- Guides the spring-loaded bolt that latches a telescopic strut on a glass lifter.
- Datum: the strut's flat side, and the bolt's axis square to it.
- Bolt: 15.9 mm diameter, 50 mm long. Latched, its tip stands 17 mm beyond the strut's side; it draws back 16 mm.
- Spring behind the bolt: 14.5 mm outside, 30 mm long when latched, 14 mm when drawn.
- An 8 mm cross pin, 25 mm in from the strut's side when latched, leaves the bolt on one side only. Its travel is stopped elsewhere.
- On that side lies a mounting plate, 11 mm from the axis, with holes for M5 screws 9 mm in at ±14 mm, and 60 mm in at -14 mm.
- Load: 8.2 kN across the bolt's tip.
- Rain and site dust; 50 needed yearly.

The bolt needs a close bore and a flat side to mount on, which suits a block sawn from S355 bar and then machined: 68 × 40 × 22 mm.

The bore's depth adds up from the travel. The drawn bolt ends 49 mm in, and the compressed spring takes another 14 mm, so the bore is 63 mm deep with a 5 mm floor. Only the first 53 mm is reamed to 16 mm; the spring's end has a plain 15.5 mm hole. Latched, the bolt still has 33 mm of guidance against the load at its tip.

The cross pin moves through a milled slot, 8.8 mm wide and open only toward the plate. It runs from 20 to 46 mm, 1 mm longer than the pin needs at each end, so the guide never acts as the stop. Three tapped M5 holes lie beside the bore, with 3.5 mm of metal left between.

CAD program (build123d, mm):

```python
"""Latch guide.

The strut's side is at x = -182, and depths from it run toward -x. The bolt's axis is at y = -280, z = 0, and the plate lies at z = 11.
"""

from build123d import *

M5 = (5, 0.8)
LEAD_IN = 0.5  # chamfer at the mouth of a fitting bore
STRUT_X = -166
STRUT_TUBE = 32
STRUT_SIDE = STRUT_X - STRUT_TUBE / 2
LATCH_AT = -280
LATCH_D = 16
LATCH_STROKE = 16
LATCH_PLATE = 11
GUIDE_L, GUIDE_W, GUIDE_REAMED, GUIDE_BORE = 68, 40, 53, 63
GUIDE_SCREWS = [(-191, LATCH_AT + 14), (-191, LATCH_AT - 14), (-242, LATCH_AT - 14)]
LATCH_PIN = (-207, LATCH_AT)
LINK_PIN = 8
PIN_SLOT = 8.8
RIGHT, LEFT, UP, DOWN, FRONT, BACK = (Vector(v) for v in ((1, 0, 0), (-1, 0, 0), (0, 1, 0), (0, -1, 0), (0, 0, 1), (0, 0, -1)))
STANDING = (Align.CENTER, Align.CENTER, Align.MIN)


def rod(at, along, d, length, mode=Mode.ADD):
    with Locations(Plane(at, z_dir=along)):
        Cylinder(d / 2, length, align=STANDING, mode=mode)


def block(x, y, z, mode=Mode.ADD):
    """A box between two values on each axis."""
    with Locations((sum(x) / 2, sum(y) / 2, sum(z) / 2)):
        Box(abs(x[1] - x[0]), abs(y[1] - y[0]), abs(z[1] - z[0]), mode=mode)


def bore(at, along, d, depth):
    rod(at, along, d, depth, Mode.SUBTRACT)


def holes(points, d, depth, z=0):
    for x, y in points:
        bore((x, y, z), FRONT, d, depth)


def lead_in(at, along, d):
    with Locations(Plane(at, z_dir=along)):
        Cone(d / 2 + LEAD_IN, d / 2 - LEAD_IN, 2 * LEAD_IN, align=STANDING, mode=Mode.SUBTRACT)


def pin_slot(spare=0):
    """The cross pin's travel; spare lengthens the slot, so that its ends never stop the pin."""
    with BuildSketch() as sketch:
        with Locations((LATCH_PIN[0] - LATCH_STROKE / 2, LATCH_AT)):
            SlotOverall(LATCH_STROKE + LINK_PIN + spare, PIN_SLOT)
    return sketch.sketch


with BuildPart() as part:
    block((STRUT_SIDE - GUIDE_L, STRUT_SIDE), (LATCH_AT - GUIDE_W / 2, LATCH_AT + GUIDE_W / 2), (-LATCH_PLATE, LATCH_PLATE))
    bore((STRUT_SIDE, LATCH_AT, 0), LEFT, LATCH_D, GUIDE_REAMED)
    bore((STRUT_SIDE, LATCH_AT, 0), LEFT, LATCH_D - 0.5, GUIDE_BORE)
    lead_in((STRUT_SIDE, LATCH_AT, 0), LEFT, LATCH_D)
    extrude(pin_slot(2), LATCH_PLATE, mode=Mode.SUBTRACT)
    holes(GUIDE_SCREWS, M5[0], 2 * LATCH_PLATE, -LATCH_PLATE)

result = part.part
```
